A gripper has two identical jaws side by side, turned half round. Datum: housing centre at its lower face, z up, jaw closed, mm. It opens 6 toward -x.

- Space: y = -9 to 0, up to z = 13.8; a roof lane at y = -7 to -1.8, x = ±12.5, up to 18.5.
- Crossed 2 mm rollers: y = -8.7 at z = 4 and 11; y = 0 at z = 6.3. Wall cages, 29.4 long, start at x = -13.6 and shift 3 toward the tail. Screwed plates close both ends, each on an M2.5 at y = -4.4, z = 7.5.
- Wedge: head 13 long and 3.6 high, its side at y = -3.1; rib 2.96 wide and 2 high at 45°; both centred at x = 0, z = 10.4, rising 6. Cheeks reach |y| = 1.8, down to z = 8.7.
- Finger: seats at x = -13.75, central in y, down to z = -12; M5 screw at z = -6, 2.5 pins at (y, z) = (5, -3) and (-5, -9).
- The other jaw's underside is at z = 0.
- 80 N along x at z = -60.
- 12,000 a year.

The cages need 29.4 + 3 mm of track, so the slide runs from x = -13.75 to 19, 32.75 mm. Tracks and slot must be hard: 16MnCr5, metal injection moulded, tapped soft, case-hardened and ground. The tracks are open at both ends so the wheel runs through.

The wedge's rib climbs above the slide, so a lug carries the 45° slot up into the roof lane, to z = 18.2. A rebate clears the cheeks. The slot's foot is wider, to let the grinding wheel run out.

The finger post is 5.5 thick and 16 wide to seat the finger centrally. Its far half passes 1 mm under the other jaw, so only about 8 mm joins the slide: 80 × 60 / (8 × 5.5² / 6) = 119 MPa nominal. A 1 mm radius eases that step, and the case covers the root.

Coring on both sides evens the walls for moulding. The upper pin hole leaves only about 0.75 mm to the post's edge, and 0.45 mm at its countersink.

The model, in build123d:

```python
"""Base jaw."""

from math import cos, radians, sin, sqrt, tan
from build123d import *

LENGTH, WIDTH = 40, 26
HOUSING_H = 20
EDGE_BREAK, LEAD_IN = 0.2, 0.3
PITCH = {1.6: 0.35, 2.5: 0.45, 3: 0.5, 4: 0.7, 5: 0.8}  # ISO metric coarse threads
PIN_FIT = 0.02  # a pin is this tight in one piece, and this loose in the other
CHANNEL_W, CHANNEL_H = 18, 13.8
ROOF_T = 1.5
ROOF_Z = HOUSING_H - ROOF_T
ROOT_R = 0.5  # inside corners of hardened pieces
ROLLER_D = 2
PRELOAD = 0.001  # each row is this tight, set by the grade of its rollers
SEAM = 0.4  # between sill and wall, and between the sills
GAP = 0.6  # above the sills, where the cages run
WALL_ROWS = (4, 11)
MIDDLE_ROW = 6.3  # between the wall rows, so that preload cannot tip the slides
ROOT_GROOVE_W, ROOT_GROOVE_ANGLE, ROOT_GROOVE_R = 0.4, 25, 0.1  # moulded along each track's root, for the wheel's corner
TRACK_LEAD, TRACK_LEAD_L = 0.1, 0.8  # each flank falls away at both ends of a track, to let the rollers in
ROW_Y = (CHANNEL_W - GAP) / 2
TRACK_SIDE = ROLLER_D - PRELOAD  # of the square that two V-tracks enclose
TRACK_HALF = TRACK_SIDE / sqrt(2)
JAW_TRACKS = [(-ROW_Y, z) for z in WALL_ROWS] + [(0, MIDDLE_ROW)]
WEDGE_ANGLE = 45
HEAD_D, HEAD_W, HEAD_H, HEAD_Z = 13, 6.2, 3.6, 10.4
RIB_W = 3
RIB_H = 2
HEAD_PLAY = 0.03
TIP_PLAY, HEAD_ROOM = 0.2, 0.3  # as moulded
CHEEK_W = 3.6
SILL_OUT, SILL_IN, SILL_H = SEAM - CHANNEL_W / 2, -SEAM / 2, 1.1
SLIDE_OUT, SLIDE_IN, SLIDE_H = GAP - CHANNEL_W / 2, -GAP / 2, CHANNEL_H - 0.3
POST_IN, POST_T, POST_W, POST_H = 8.25, 5.5, 16, 12
POST_CLEAR, POST_CHAMFER, POST_FILLET = 1, 0.4, 0.8
FINGER_SCREW_Z = -6  # M5
DIAMOND_PIN, ROUND_PIN = FINGER_PINS = [(-5, -3), (5, 3)]  # y and z from the screw
FINGER_PIN_D = 2.5
LUG_X, LUG_OUT, LUG_TOP = (-2, 12), -6.7, ROOF_Z - 0.3
OUTER_CORING = (2.5, 7.5, 20, 2.8, 2.2)  # x, z, length, height, depth
INNER_CORING = (5, 2.9, 25, 2.6, 2.2)
POST_OUT = POST_IN + POST_T
RECESS_X, RECESS_R = -7.5, 1.3
RECESS_Y, RECESS_Z, SLOT_Y = HEAD_W / 2 + HEAD_PLAY, HEAD_Z - HEAD_H / 2 - HEAD_ROOM, HEAD_W / 2 + RIB_H + TIP_PLAY
REBATE_Y = CHEEK_W / 2 + HEAD_ROOM
QUILL_D, RELIEF = 2.5, 0.15  # the slot is jig-ground with a pin wheel, which runs out in a wider foot
SLOT_START = RECESS_Z + QUILL_D / 2 * (1 - sin(radians(WEDGE_ANGLE)))  # where that wheel leaves the lower flank
RETAINER_T = 1
RETAINER_THREAD, RETAINER_DRILL = 4.6, 5.4  # M2.5
CAGE_STOP_THREAD = 3.9
CAGE_STOP_DRILL = 4.7
RETAINER_Y, RETAINER_Z = (SILL_OUT + SILL_IN) / 2, sum(WALL_ROWS) / 2
TAIL = LENGTH / 2 - RETAINER_T
UP = (Align.CENTER, Align.CENTER, Align.MIN)


def tracks(places, half=TRACK_HALF):
    """The squares, standing on a corner, in which rows of crossed rollers run."""
    with BuildSketch(mode=Mode.PRIVATE) as squares:
        with Locations(*places):
            RegularPolygon(half, 4)
    return squares.sketch


def root_grooves(places):
    """The tapered grooves in both roots of each square."""
    taper = tan(radians(ROOT_GROOVE_ANGLE))
    point = TRACK_HALF - ROOT_GROOVE_W / 2 + ROOT_GROOVE_W / 2 / taper
    with BuildSketch(mode=Mode.PRIVATE) as grooves:
        with Locations(*places):
            Polygon((-point, 0), (0, -point * taper), (point, 0), (0, point * taper), align=None)
        fillet(grooves.vertices(), ROOT_GROOVE_R)
    return grooves.sketch


def track_mouths(places, x0, x1):
    """The lead-ins at both ends of tracks that run from x0 to x1."""
    with BuildPart(mode=Mode.PRIVATE) as mouths:
        for place in places:
            for end, inward in ((x0, 1), (x1, -1)):
                for x, half in ((end, TRACK_HALF + TRACK_LEAD * sqrt(2)), (end + inward * TRACK_LEAD_L, TRACK_HALF)):
                    with BuildSketch(Plane.YZ.offset(x)):
                        add(tracks([place], half))
                loft()
    return mouths.part


def slant(width, z0, z1):
    """A band at the wedge angle through the origin, between two heights."""
    lean, half = tan(radians(WEDGE_ANGLE)), width / 2 / cos(radians(WEDGE_ANGLE))
    with BuildSketch(mode=Mode.PRIVATE) as band:
        Polygon((z0 * lean - half, z0), (z0 * lean + half, z0), (z1 * lean + half, z1), (z1 * lean - half, z1), align=None)
    return band.sketch


def tap_drill(d):
    return d - PITCH[d]


def slot_foot():
    """The slot's wider lower end, in which the wheel runs out; from the middle of the wedge's head."""
    lean = radians(WEDGE_ANGLE)
    start = SLOT_START - HEAD_Z
    with BuildSketch(mode=Mode.PRIVATE) as foot:
        add(slant(RIB_W + 2 * RELIEF, RECESS_Z - HEAD_Z, HEAD_H))
        with Locations(Pos(start * tan(lean) + RIB_W / 2 / cos(lean), start) * Rot(0, 0, -WEDGE_ANGLE)):
            Rectangle(HEAD_D, HEAD_D, align=(Align.CENTER, Align.MAX), mode=Mode.INTERSECT)
    return foot.sketch


def finger_post():
    """Blended into the sill all round; its far half passes under the other slide, from a rounded step."""
    with BuildPart(mode=Mode.PRIVATE) as post:
        with BuildSketch() as plan:
            with Locations((-POST_IN - POST_T / 2, 0)):
                Rectangle(POST_T, POST_W)
            chamfer(plan.vertices(), POST_CHAMFER)
        extrude(amount=-POST_H)
        Box(LENGTH, WIDTH, SILL_H, align=UP)
        fillet(post.faces().filter_by(Plane.XY).sort_by(Axis.Z)[1].inner_wires()[0].edges(), POST_FILLET)
        with BuildSketch(Plane.YZ) as end:
            Polygon((SILL_OUT, -POST_H), (POST_W, -POST_H), (POST_W, -POST_CLEAR), (SILL_IN, -POST_CLEAR), (SILL_IN, SILL_H), (SILL_OUT, SILL_H), align=None)
            fillet(end.vertices().sort_by_distance((SILL_IN, -POST_CLEAR))[0], POST_CLEAR)
        extrude(amount=-POST_OUT - RETAINER_T, mode=Mode.INTERSECT)
    return post.part


inner, outer = Plane.XZ.offset(-SLIDE_IN), Plane.XZ.offset(-SLIDE_OUT)
with BuildPart() as jaw:
    # Sill, with the post under it and the slide on it
    with BuildSketch(Plane.XZ.offset(-SILL_IN)) as sill:
        Rectangle(LENGTH / 2, SILL_H, align=Align.MIN)
        chamfer(sill.vertices().group_by(Axis.X)[-1].sort_by(Axis.Y)[0], POST_CHAMFER)
    extrude(amount=SILL_IN - SILL_OUT)
    add(finger_post())
    with Locations((-POST_OUT, SLIDE_OUT, SILL_H)):
        Box(POST_OUT + TAIL, SLIDE_IN - SLIDE_OUT, SLIDE_H - SILL_H, align=Align.MIN)
    # Lug that carries the slot up into the housing's roof
    with Locations((LUG_X[0], LUG_OUT, SLIDE_H)):
        Box(LUG_X[1] - LUG_X[0], -RECESS_Y - LUG_OUT, LUG_TOP - SLIDE_H, align=Align.MIN)
    # Rebate for the cheeks, and recess for the wedge's head
    with BuildSketch(Plane.YZ):
        with Locations((0, RECESS_Z)):
            RectangleRounded(2 * REBATE_Y, SLIDE_H, ROOT_R, align=(Align.CENTER, Align.MIN))
    extrude(amount=LENGTH, both=True, mode=Mode.SUBTRACT)
    with BuildSketch(Plane.XZ):
        with Locations((RECESS_X, RECESS_Z)):
            RectangleRounded(LUG_X[1] - RECESS_X, SLIDE_H, RECESS_R, align=Align.MIN)
    extrude(amount=RECESS_Y, mode=Mode.SUBTRACT)
    # Slanted slot for the rib, its edges broken
    slot = Pos(0, HEAD_Z) * slant(RIB_W, RECESS_Z - HEAD_Z, LUG_TOP - HEAD_Z)
    mouth = Pos(0, HEAD_Z) * slant(RIB_W + 2 * EDGE_BREAK, RECESS_Z - HEAD_Z, LUG_TOP - HEAD_Z)
    loft([Plane.XZ.offset(RECESS_Y) * mouth, Plane.XZ.offset(RECESS_Y + EDGE_BREAK) * slot], mode=Mode.SUBTRACT)
    with BuildSketch(Plane.XZ):
        add(slot)
        with Locations((0, HEAD_Z)):
            add(slot_foot())
    extrude(amount=SLOT_Y, mode=Mode.SUBTRACT)
    # Roller tracks, open at both ends so that the wheel runs right through
    with BuildSketch(Plane.YZ):
        add(tracks(JAW_TRACKS))
        add(root_grooves(JAW_TRACKS))
    extrude(amount=LENGTH, both=True, mode=Mode.SUBTRACT)
    add(track_mouths(JAW_TRACKS, -POST_OUT, TAIL), mode=Mode.SUBTRACT)
    # Coring that evens the walls
    for face, (x, z, length, height, depth) in ((outer, OUTER_CORING), (inner, INNER_CORING)):
        with BuildSketch(face):
            with Locations((x, z)):
                RectangleRounded(length, height, 1)
        extrude(amount=depth, both=True, mode=Mode.SUBTRACT)
        fillet(jaw.faces(Select.LAST).filter_by(Plane.XZ).sort_by_distance((x, RETAINER_Y, z))[0].edges(), ROOT_R)
    # Threads for the retainer and the cage stop
    for x, turn, thread, drill in ((TAIL, 90, RETAINER_THREAD, RETAINER_DRILL), (-POST_OUT, -90, CAGE_STOP_THREAD, CAGE_STOP_DRILL)):
        with Locations(Pos(x, RETAINER_Y, RETAINER_Z) * Rot(0, turn, 0)):
            Hole(2.5 / 2, thread)
            Hole(tap_drill(2.5) / 2, drill)
    # Finger seat: M5 and two pin holes
    with Locations(Pos(-POST_OUT, 0, FINGER_SCREW_Z) * Rot(0, -90, 0)):
        Hole(5 / 2, POST_T)
        with Locations(*[(z, y) for y, z in FINGER_PINS]):
            CounterSinkHole((FINGER_PIN_D + PIN_FIT) / 2, FINGER_PIN_D / 2 + LEAD_IN, POST_T, 90)

result = jaw.part
```
